Two links, one on each side, push down the blade of a hand-lever shear, and this is the near one, needed 2,000 times a year. It runs on 13 mm journals 74 mm apart, the upper one in the lever arm and the lower one in the blade, both 11.5 mm thick, and turns about 85° on the arm among dust and oil; at the bottom of the stroke the lower journal's centre is 14 mm above a 6 mm plate being cut. The pair carries 19 kN in compression, to be shared evenly, but the far link must pass the frame's nose, of 18 mm radius, whose centre comes within 25 mm of the line between the journals on the rear side.

A straight far link 20 mm wide would reach to 15 mm from the nose's centre and hit its 18 mm radius, so that link has to bow forward. The near one could be straight, but it would then be stiffer and take more than half of the load. I give it the same bow, and both can be reamed in one jig.

At mid-length the link lies between 1 and 21 mm from the line of the journals. Its half of the load, 9.5 kN, acts 11 mm off the middle of a 20 × 8 mm section: 59 MPa of compression plus 196 MPa of bending, about 255 MPa. S355 would leave little in hand if the sharing is uneven, so I use 42CrMo4 plate, bought tempered.

The eyes have a 13 mm radius, which leaves 1 mm above 6 mm plate. The outline is laser cut, but the bores are drilled and reamed, since a cut edge is too rough for a running fit. Powder coat covers all but the running faces.

The model, in OpenSCAD:

```openscad
// Near link.

$fn = 96;

BLADE_T = 11.5;
LINK_L = 74;  // between the bores; near and far link are reamed in one jig
LINK_T = 8;
EYE_R = 13;
LINK_BACK = 21;  // back and belly: from the line of the eyes
LINK_BELLY = 1;
TAKE_UP = 1;
LINK_BOLT = [10, 13, 2 * LINK_T + BLADE_T - TAKE_UP, 44];

half = LINK_L / 2;
eps = 0.01;

// depth of an arc's centre below the line of the eyes
function drop(rise, eye) = (pow(half, 2) - pow(rise - eye, 2)) / (2 * (rise - eye));

// points from angle a to angle b, without the last
function arc(centre, r, a, b) =
    [for (i = [0 : $fn - 1])
        let (t = a + (b - a) * i / $fn)
        centre + r * [cos(t), sin(t)]];

module link_outline() {
    // back and belly are arcs that touch both eyes
    back = drop(LINK_BACK, EYE_R);
    belly = drop(LINK_BELLY, -EYE_R);
    back_a = atan2(back, half);
    belly_a = atan2(belly, half);

    polygon(concat(
        arc([half, -back], back + LINK_BACK, 180 - back_a, back_a),
        arc([LINK_L, 0], EYE_R, back_a, belly_a - 180),
        arc([half, -belly], belly + LINK_BELLY, belly_a, 180 - belly_a),
        arc([0, 0], EYE_R, -belly_a, -180 - back_a)
    ));
}

module link() {
    difference() {
        linear_extrude(LINK_T) link_outline();
        for (x = [0, LINK_L])
            translate([x, 0, -eps])
                cylinder(d = LINK_BOLT[1], h = LINK_T + 2 * eps);
    }
}

link();
```
